- Roofs one side of the long open channel in a linear axis, seats one edge of its dust strip and carries its sensors.
- Heights are from the axis's mounting face, distances from its midplane.
- Stands on a wall 56 high, 47 to 53 out, with seven M3 threads at 50, pitch 250, centred. The end plates are 1,550 apart.
- The steel strip, 74 wide and 0.15 thick, lies at 62 on a magnetic strip 4 × 1.5, centred at 34.5. A roller passes over it, reaching 38 out.
- The moving table has a neck reaching 30 out, shoulders below it at 55 high, and an underside at 65.
- Sensor brackets bolt against a plane 60 out, anywhere along the axis, with M3 nuts (5.5 across flats, 2.4 thick) at 59 high.
- Sensor leads lie in a trough 53 to 58.5 out and need a roof.
- Dust and dropped screws. 1,200 a year.

Everything the cover does runs along its whole length, so it is one extruded section in 6063-T6, sawn to 1,549 mm to leave 1 mm between the end plates. Only seven countersunk holes are added.

The section reaches from 31 to 60 mm out. That leaves 1 mm to the table's neck, 3.5 mm over its shoulders and, with the top at 63.5, 1.5 mm under the table. The strip's seat is sunk 1.5 mm below the top and runs out to 38.7 mm, so the roller fits inside the same recess. A groove 4.1 wide and 1.6 deep sets the magnet 0.1 mm below the strip.

A skirt hooks over the outside of the wall with 0.4 mm of play and roofs the trough. In the outer face, a T-slot 5.8 mm high keeps an M3 nut from turning. Its mouth is 3.2 mm, so a bracket can be clamped at any point.

CAD program (CadQuery, mm):

```python
"""Side cover."""

import cadquery as cq

STROKE = 1250
CLEARANCE = {2.5: 2.9, 3: 3.4, 4: 4.5, 5: 5.5, 6: 6.6}
SINK_D = 6.72  # ISO 10642 M3
BASE_L = STROKE + 300
BASE_H = 56
BODY_W = 120
LIP_T = 1.5
WALL_IN = 47
WALL_OUT = 53
COVER_TOP, COVER_T, COVER_SKIRT, COVER_KNEE, COVER_CHAMFER = 63.5, 2.5, 53, 55.7, 1
COVER_L = BASE_L - 1
COVER_SCREW_Y = (WALL_IN + WALL_OUT) / 2
COVER_SCREW_PITCH = 250
COVER_SCREW_COUNT = 7
COVER_SCREW_X = [(k - (COVER_SCREW_COUNT - 1) / 2) * COVER_SCREW_PITCH for k in range(COVER_SCREW_COUNT)]
SLOT_Z, SLOT_MOUTH, SLOT_H, SLOT_DEPTH = 59, 3.2, 5.8, 5  # T-slot for ISO 4032 M3 nuts
OPENING_W, COVER_LIP_Z = 62, 58.5
MAGNET_Y, MAGNET_W, MAGNET_T, MAGNET_ROOM = 34.5, 4, 1.5, 0.1
STRIP_Z = 62
ROLLER_ROOM = 76
ROLLER_WAY_W = ROLLER_ROOM + 1.4
SIDES = (-1, 1)


def cover_section():
    edge, body, seat = OPENING_W / 2, BODY_W / 2, ROLLER_WAY_W / 2  # the hold-down rollers run in the strip's seat
    under, skirt = COVER_TOP - COVER_T, WALL_OUT + 0.4
    mouth, room, back = SLOT_MOUTH / 2, SLOT_H / 2, body - SLOT_DEPTH
    magnet, floor = [MAGNET_Y + s * (MAGNET_W + MAGNET_ROOM) / 2 for s in SIDES], STRIP_Z - MAGNET_T - MAGNET_ROOM
    return [
        (edge, COVER_LIP_Z), (seat + 1, COVER_LIP_Z), (seat + 3, under), (WALL_IN - 1, under), (WALL_IN - 1, BASE_H), (skirt, BASE_H), (skirt, COVER_SKIRT),
        (body - COVER_CHAMFER, COVER_SKIRT), (body, COVER_KNEE), (body, SLOT_Z - mouth), (body - LIP_T, SLOT_Z - mouth), (body - LIP_T, SLOT_Z - room), (back, SLOT_Z - room),
        (back, SLOT_Z + room), (body - LIP_T, SLOT_Z + room), (body - LIP_T, SLOT_Z + mouth), (body, SLOT_Z + mouth), (body, COVER_TOP - COVER_CHAMFER), (body - COVER_CHAMFER, COVER_TOP),
        (seat, COVER_TOP), (seat, STRIP_Z), (magnet[1], STRIP_Z), (magnet[1], floor), (magnet[0], floor), (magnet[0], STRIP_Z), (edge, STRIP_Z),
    ]


COVER_HOLES = [(x, COVER_SCREW_Y) for x in COVER_SCREW_X]

cover = (
    cq.Workplane("YZ")
    .polyline(cover_section())
    .close()
    .extrude(COVER_L / 2, both=True)
    .edges("|X and <Y")
    .fillet(0.5)
    .edges(cq.selectors.NearestToPointSelector((0, WALL_IN - 1, COVER_TOP - COVER_T)))
    .fillet(1)
    .faces(">Z")
    .workplane(origin=(0, 0, COVER_TOP))
    .pushPoints(COVER_HOLES)
    .cskHole(CLEARANCE[3], SINK_D, 90)
)

result = cover
```
